A keypad lock on a cart door turns a quarter turn. We need the piece that it turns, which catches behind a steel step in the door frame.

Take the spindle's axis and the front of its seat as datum. The spindle is 6 mm square and 1.9 mm long, with an M4 thread in its end for a screw and washer. With the door shut, the back of the step is 4.6 mm behind the datum, paint and buffers included. Seen from outside the door, the step begins 21 mm to the left of the axis and runs outward. A wall stands 35 mm from the axis.

In the open position the piece points straight up and must clear the step. It should still catch when the door stands 1.5 mm ajar, and pull it shut. A tug on the locked door puts 100 N on it at the step's edge. It will be turned several times a day for years; 4,000 a year are needed.

The tug bends the piece most at its square hole. With a 2 mm sheet 16 mm wide, 9.8 mm of width remains there, and the stress is 100 x 17.9 / 6.5 = 275 MPa. Soft sheet steel could yield, so I use C45, hardened and tempered to 38 HRC. This also slows wear where it rubs on the step.

The arm is 32 mm long. It overlaps the step by 11 mm and stays 3 mm from the wall. Pointing up, it reaches only 8 mm to each side and clears the step.

A crank of 5 mm puts the arm 0.4 mm behind the step, so the lock turns freely and the door hardly rattles. The leading edge has a 15 degree ramp that takes off 1.5 mm. The arm's rounded corner meets the step first, about 1 mm in from that edge, where the ramp takes off 1.2 mm. With the play, it catches a door 1.6 mm ajar.

The blank is laser cut and bent while soft. The ramp is ground after hardening, and zinc plating comes last. The hole is 6.2 mm square.

The model, in CadQuery:

```python
"""Cam."""

from math import atan2, radians, tan
import cadquery as cq

SPINDLE = 6
CAM_T = 2
CAM_R = 3
CAM_W = 16
CAM_REACH = 32
CAM_CRANK = 5
RAMP_Z, RAMP_RISE, RAMP_ANGLE = 20, 1.5, 15  # the cam's leading edge draws the door in


def make_cam_blank():
    # the bends' corners lie on the mitre, this far above and below the middle line's corners
    mitre = CAM_T / 2 * tan(atan2(CAM_CRANK, 18 - 9) / 2)
    outer = [(0, 9 + mitre), (CAM_CRANK + CAM_T, 18 - mitre)]
    inner = [(CAM_T, 9 - mitre), (CAM_CRANK, 18 + mitre)]

    def bends(corners):
        a, b = [cq.selectors.NearestToPointSelector((0, y, z)) for y, z in corners]
        return a + b

    return (
        cq.Workplane("YZ")
        .polyline([
            (0, -CAM_W / 2), outer[0], inner[1], (CAM_CRANK, CAM_REACH),
            (CAM_CRANK + CAM_T, CAM_REACH), outer[1], inner[0], (CAM_T, -CAM_W / 2),
        ])
        .close()
        .extrude(CAM_W / 2, both=True)
        .edges("|X").edges(bends(inner)).fillet(CAM_R)
        .edges("|X").edges(bends(outer)).fillet(CAM_R + CAM_T)
        .edges("|Y").fillet(CAM_W / 2 - 1)
        .cut(cq.Workplane("XY").box(SPINDLE + 0.2, 2 * CAM_T, SPINDLE + 0.2))
    )


ramp = (
    cq.Workplane("XY", origin=(-CAM_W / 2, CAM_CRANK, RAMP_Z))
    .polyline([(0, 0), (RAMP_RISE / tan(radians(RAMP_ANGLE)), 0), (0, RAMP_RISE)])
    .close()
    .extrude(CAM_REACH)
)

result = make_cam_blank().cut(ramp)
```
